This is the push button of a small desk gadget, which passes a fingertip's press down to a 3 N switch deep inside, 1,000 a year. All depths count from the gadget's top face, with which the button is flush: a well 8.4 mm across and 2.4 mm deep, a plastic guide with a 4.1 mm bore from there to 6.4 mm, and the switch's top at 11.1 mm, with 0.25 mm of travel. A DIN 6799 clip for a 2.3 mm groove, 0.6 mm thick, keeps the button in against the guide's lower end, a silicone plug 2.1 mm across and 2 mm long at the bottom cushions the switch and should stand 1 mm proud with 0.1 mm of play, and the button must be stopped by the well after 0.9 mm.

Sliding dry in a plastic guide suits acetal, and a round part in this number is turned from bar without a tool.

The head is 8 mm across, 0.2 mm clear of the well all round, and 1.5 mm thick, so it lands on the well's floor after 0.9 mm. Its top edge is chamfered. The stem is 3.9 mm, with 0.2 mm of play in a guide 4 mm long.

A 2.3 mm groove from 6.3 to 7.0 mm below the top holds the clip with 0.1 mm to spare. Counting back from the switch, 11.1 − 0.1 − 1 puts the stem's end at 10 mm. A 2 mm hole there, 1 mm deep, grips the silicone plug by half its length.

Stem, groove and hole are turned in the first chucking, the head in the second.

The model, in build123d:

```python
"""Button plunger. z = 0 at the top face."""

from build123d import *

HEAD_H = 27
LEAD_IN = 0.3
BOARD_Z, BOARD_T = 13, 1
BUTTON_D = 8
BUTTON_T = 1.5
BUTTON_PLAY, BUTTON_STROKE = 0.1, 0.9  # it clicks at 0.6; the floor of its well takes a harder press
PLUNGER_D = 3.9
GUIDE_L = 4
CLIP_GROOVE = 2.3
CLIP_T = 0.6
CLIP_PLAY = 0.1
TIP_HOLE, TIP_L, TIP_PROUD = 2, 2, 1  # silicone, 14 N/mm: takes up what is left of the stroke after the click
SWITCH_H = 1.9
BOARD_TOP = BOARD_Z + BOARD_T
TIP_Z = BOARD_TOP + SWITCH_H + BUTTON_PLAY
PLUNGER_L = HEAD_H - TIP_Z - TIP_PROUD
BUTTON_WELL = BUTTON_T + BUTTON_STROKE
CLIP_DEPTH = BUTTON_WELL + GUIDE_L  # end of the guide, below the top


def turned(*profile):
    """A piece turned about z, from its (radius, z) corners."""
    with BuildPart() as piece:
        with BuildSketch(Plane.XZ):
            with BuildLine():
                Polyline(*profile, close=True)
            make_face()
        revolve(axis=Axis.Z)
    return piece.part


head, r, groove, hole = BUTTON_D / 2, PLUNGER_D / 2, CLIP_GROOVE / 2, TIP_HOLE / 2
upper, lower, floor = CLIP_PLAY - CLIP_DEPTH, -CLIP_DEPTH - CLIP_T, TIP_L - TIP_PROUD - PLUNGER_L

result = turned((0, floor), (hole, floor), (hole, -PLUNGER_L), (r - LEAD_IN / 2, -PLUNGER_L), (r, LEAD_IN - PLUNGER_L), (r, lower), (groove, lower),
              (groove, upper), (r, upper), (r, -BUTTON_T), (head, -BUTTON_T), (head, -LEAD_IN), (head - LEAD_IN, 0), (0, 0))
```
